In a mapping drone, one shelf carries the camera's rubber mounts and the flight electronics. Datum: the camera's vertical lens axis, x across, y aft.

- Supports: frame sills at y = -41.3 and +53.7, in openings 112 mm wide. A third frame, front face at y = +205.5, has a central slot 30.2 x 3.2 mm level with the shelf.
- The front sill is shared with another floor that ends at y = -41.4.
- Camera: the 56 mm lens hangs through and moves on its mounts. These have M3 studs at x = ±39.5, y = ±28.
- Autopilot: 54 x 38 mm at y = +76. Radios: up to 26 x 36 mm at x = ±27, y = +117.
- Aerial: 6 mm thread at x = -35, y = +177, nut below; its lead comes from the radio above.
- Load: 0.7 kg camera and mount at 4 g, 27.5 N.
- 120 a year, in damp air.

Everything here sits on or hangs through one level, so the shelf is a flat 3 mm plywood plate, laser-cut and varnished. At 110 mm wide it passes the frame openings with 1 mm each side. A 30 mm tongue enters the rear frame and locates the shelf.

The lens hole is 64 mm, which gives the moving lens 4 mm all round. It is also the most stressed section: 46 mm of wood is left across. With 27.5 N in the middle of the 95 mm between sills, the moment is 653 N mm and the stress 9.5 MPa, so 3 mm is enough.

The mounts have 3.4 mm holes, about 15 mm clear of the lens hole. Behind the radios a 66 x 46 mm window saves weight and lets the aerial's lead down to the nut side.

The part in FreeCAD (millimetres):

```python
"""Avionics shelf. Carries the camera's dampers, the autopilot and the radios.

Here y is measured from the drone's nose, so the lens axis stands at y = 453.
"""

import FreeCAD as App
import Part
from FreeCAD import Vector

GLUE = 0.1
SLOT_PLAY = 0.2
PLY = 3
M3_CLEAR = 3.4
WING_FRAME_Y = (411.7, 506.7)
AFT_FRAME_Y = 660
FLOOR_HALF = 55
CAMERA_Y = 453
LENS = (56, 45)
DAMPER_X = 39.5
DAMPER_Y = 28
AERIAL_AT, AERIAL = (-35, 630), (6, 95)


def window(u0, u1, v0, v1, radius=0):
    """A rectangular block between these edges, as thick as the ply."""
    block = Part.makeBox(u1 - u0, v1 - v0, PLY, Vector(u0, v0, -PLY / 2))
    if radius:
        upright = [e for e in block.Edges if e.BoundBox.ZLength > PLY / 2]
        block = block.makeFillet(radius, upright)
    return block


def holes(places, d):
    return [Part.makeCylinder(d / 2, PLY, Vector(x, y, -PLY / 2)) for x, y in places]


def damper_places():
    return [(x * DAMPER_X, CAMERA_Y + y * DAMPER_Y) for x in (-1, 1) for y in (-1, 1)]


rear = AFT_FRAME_Y - PLY / 2
shelf = window(-FLOOR_HALF, FLOOR_HALF, WING_FRAME_Y[0] + GLUE, rear)
shelf = shelf.fuse(window(-15, 15, rear - 1, rear + PLY)).removeSplitter()
cuts = holes([(0, CAMERA_Y)], LENS[0] + 8)
cuts += holes(damper_places(), M3_CLEAR)
cuts += holes([AERIAL_AT], AERIAL[0] + SLOT_PLAY)
cuts.append(window(-22, 44, 600, 646, 12))

result = shelf.cut(cuts)
Part.show(result)
```
